Each of a chuck's three jaws is driven by a bar that slides 19.6 mm along a greased pocket, 34 x 160 mm with 11 mm corners; 500 chucks a year need 1,500. Measured behind the chuck's face, the jaw's teeth mesh at 31 mm (module 1.75, 1.4 mm addendum, 25 degrees off the pocket's length, 45 kN), a piston rib 18 mm wide and 11.5 mm high crosses the inner wall at 50 mm, slanted 31.5 degrees from the axis, and a rail's three lands take 37 kN at 100 mm, overlapping 3.5 mm each when open. For release, the rail and its 7 mm fork, reaching 64 mm at the outer wall, move 11.3 mm aside, and a turning bolt's front crank pin there, 7.5 mm thick and 6.5 mm long at 43 mm, draws the bar back 3.5 mm; a 6 mm sprung pin passes through to the jaw. Grease enters by a 5 mm hole in the outer wall at 40 mm.

Sliding 19.6 mm, the skewed teeth move the jaw 19.6 x sin 25 = 8.3 mm. The bar is milled from 16MnCr5, case-hardened and ground, since teeth, groove and feet all slide under load. Teeth and groove run right through, so cutter and wheel can pass.

It is 134 mm long: with its travel, and the 3.5 x tan 31.5 = 2.1 mm that the slanted rib shifts it the other way on release, it needs 155.7 mm of the 160 mm pocket. The groove is 12 mm deep, so the rib bears only on its flanks.

Three feet, 15 mm long, stand on the lands. When open they bear 37,000 N / 327 mm² = 113 MPa. They are 4 mm high, so the bar can drop 3.5 mm between the lands. The teeth overlap by 2.8 mm and then part.

The outer side has a 7.8 mm wide track for the crank pin, a bay for the fork and a grease groove. A stepped hole from behind takes the sprung pin, its spring and a screw plug.

CAD program (CadQuery, mm):

```python
"""Wedge bar, open and locked: z = 0 is the teeth's pitch line, 31 mm behind the chuck's face, and +z points to the face.

y runs along the pocket from its middle, and +x points to the outer wall.
"""

from math import atan2, cos, degrees, hypot, pi, radians, sin, tan
import cadquery as cq

PLAY = 0.04
DIA = 260
SKEW = 25  # from a jaw to its turning bolt; the wedge bar runs square to the bolt
STROKE, WEDGE = 32, 31.5
BAR_R, BAR_W, BAR_H, CORNER = 75, 34, 69, 11
BAR_ENDS = (-59, 75)
RIB_W = 18
RIB_H = 12
RIB_EDGE = 1.5
RIB_AT = 15
MODULE, ADDENDUM, FLANK, BACKLASH, MESH_AT = 1.75, 1.4, 20, 0.08, 31  # stub teeth
PITCH = pi * MODULE
BAR_GAPS = [(k + 0.5) * PITCH for k in range(-6, 5)]
BAR_TRAVEL = STROKE * tan(radians(WEDGE))
FEET = (-38, 6.5, 60)
FOOT_W = 15
FOOT_H = 4
BAY_ENDS, BAY_AT, BAY_DEEP, BAY_CORNER = (-25, 34), 28, 7.5, 5.5  # room in the bar for the rail's fork
NIPPLE_AT = 40
FEED_D = 3
GROOVE_W, GROOVE_DEEP = 2.5, 2
WEDGE_FEED, WEDGE_OUTLET, LUG_FEED = (-40, -24), (-14, -4, -24), (34, -15)
GROOVE = [WEDGE_FEED, (-40, MESH_AT - NIPPLE_AT), (-14, MESH_AT - NIPPLE_AT), (-10, -5), (26, -5), (42, -25), (59.5, -2)]
PISTON_AT = 35
BOLT_AT = 57
CRANK = 14
CRANK_D = 7.5
PAST_CENTRE = 8
CRANK_OFF, CRANK_UP = CRANK * sin(radians(PAST_CENTRE)), CRANK * cos(radians(PAST_CENTRE))
TRACK_W, TRACK_L = CRANK_D + 0.3, BAR_TRAVEL + 2  # a locked bar clears the front pin both ways
PIN_D = 6
PIN_GUIDE = 14
PIN_HOLE = 8.5
PIN_OFF = 9
PLUG_D = 10
PLUG_L = 10
JAW_AT = 83.5
TEETH_ON_BAR = (
    cq.Location((-BAR_R, 0, 0))
    * cq.Location((0, 0, 0), (0, 0, 1), SKEW)
    * cq.Location((JAW_AT, 0, 0))
)
PIN_ON_BAR = (TEETH_ON_BAR * cq.Location((PITCH, PIN_OFF, 0))).toTuple()[0]
RIB_ON_BAR = MESH_AT - PISTON_AT - RIB_AT
TRACK_ON_BAR = (BAR_TRAVEL / 2 - CRANK_OFF, MESH_AT - BOLT_AT + CRANK_UP - 0.05)
WEDGE_DUCT = cq.Vector(BAR_W / 2, *WEDGE_FEED), cq.Vector(*WEDGE_OUTLET)


def duct(mouth, end):
    """A slanted grease hole."""
    along = mouth - end
    return (
        cq.Workplane(cq.Plane(origin=end, normal=along))
        .circle(FEED_D / 2)
        .extrude(along.Length + FEED_D)
    )


def tooth_gaps(places):
    """The gaps of a rack along x, teeth up, pitch line at z = 0."""
    root = PITCH / 2 + BACKLASH - 2.5 * MODULE * tan(radians(FLANK))
    mouth = root + 5 * MODULE * tan(radians(FLANK))
    gap = cq.Sketch().trapezoid(mouth, 2.5 * MODULE, 90 - FLANK, angle=180)
    return (
        cq.Workplane("XZ", origin=(0, DIA / 2, 0))
        .pushPoints([(x, 0) for x in places])
        .placeSketch(gap)
        .extrude(DIA)
    )


def bar_outline(ends, play):
    return (
        cq.Sketch()
        .push([(0, sum(ends) / 2)])
        .rect(BAR_W - play, ends[1] - ends[0] - play)
        .reset()
        .vertices()
        .fillet(CORNER - play / 2)
    )


outer_side, feed = cq.Plane.named("YZ", (BAR_W / 2, 0, 0)), duct(*WEDGE_DUCT)
outline = bar_outline(BAR_ENDS, PLAY)
feet = (
    cq.Workplane("XY", origin=(0, 0, -BAR_H))
    .pushPoints([(0, y + FOOT_W / 2) for y in FEET])
    .box(BAR_W, FOOT_W, FOOT_H, centered=(True, True, False))
)
bar = (
    cq.Workplane("XY", origin=(0, 0, ADDENDUM))
    .placeSketch(outline)
    .extrude(FOOT_H - BAR_H - ADDENDUM)
    .union(feet)
    .intersect(cq.Workplane("XY", origin=(0, 0, -BAR_H)).placeSketch(outline).extrude(2 * BAR_H))
    .cut(tooth_gaps(BAR_GAPS).val().moved(TEETH_ON_BAR))
)

rib_plane = cq.Plane(
    origin=(-BAR_W / 2, 0, RIB_ON_BAR),
    xDir=(1, 0, 0),
    normal=(0, -sin(radians(WEDGE)), cos(radians(WEDGE))),
)
rib_start = cq.Workplane(rib_plane).workplane(offset=-2 * BAR_H).plane
bar = bar.cut(cq.Workplane(rib_start).rect(2 * RIB_H, RIB_W).extrude(4 * BAR_H))
bar = bar.cut(cq.Workplane(rib_start).polygon(4, RIB_W + 2 * RIB_EDGE).extrude(4 * BAR_H))

# track of the bolt's front pin, and room for the rail's fork
track = (
    cq.Workplane(outer_side)
    .pushPoints([TRACK_ON_BAR])
    .slot2D(TRACK_L + TRACK_W, TRACK_W)
    .extrude(-BAY_DEEP)
)
bay = (
    cq.Workplane(outer_side)
    .pushPoints([(sum(BAY_ENDS) / 2, -BAY_AT - BAR_H / 2)])
    .rect(BAY_ENDS[1] - BAY_ENDS[0], BAR_H)
    .extrude(-BAY_DEEP)
    .edges("|X")
    .fillet(BAY_CORNER)
)
bar = bar.cut(track).cut(bay)

# grease groove and holes
for (y0, z0), (y1, z1) in zip(GROOVE, GROOVE[1:]):
    bar = bar.cut(
        cq.Workplane(outer_side)
        .pushPoints([((y0 + y1) / 2, (z0 + z1) / 2)])
        .slot2D(hypot(y1 - y0, z1 - z0) + GROOVE_W, GROOVE_W, degrees(atan2(z1 - z0, y1 - y0)))
        .extrude(-GROOVE_DEEP)
    )
bar = bar.cut(feed)
bar = bar.cut(cq.Workplane(outer_side).pushPoints([LUG_FEED]).circle(FEED_D / 2).extrude(-BAR_W))
pin_side = cq.Workplane(
    cq.Plane(
        origin=(PIN_ON_BAR[0], PIN_ON_BAR[1], FOOT_H - BAR_H),
        xDir=(1, 0, 0),
        normal=(0, 0, -1),
    )
)
bar = (
    bar.copyWorkplane(pin_side)
    .cboreHole(PIN_D, PIN_HOLE, BAR_H - FOOT_H - PIN_GUIDE)
    .copyWorkplane(pin_side)
    .hole(PLUG_D, PLUG_L + 3)
)

result = bar
```
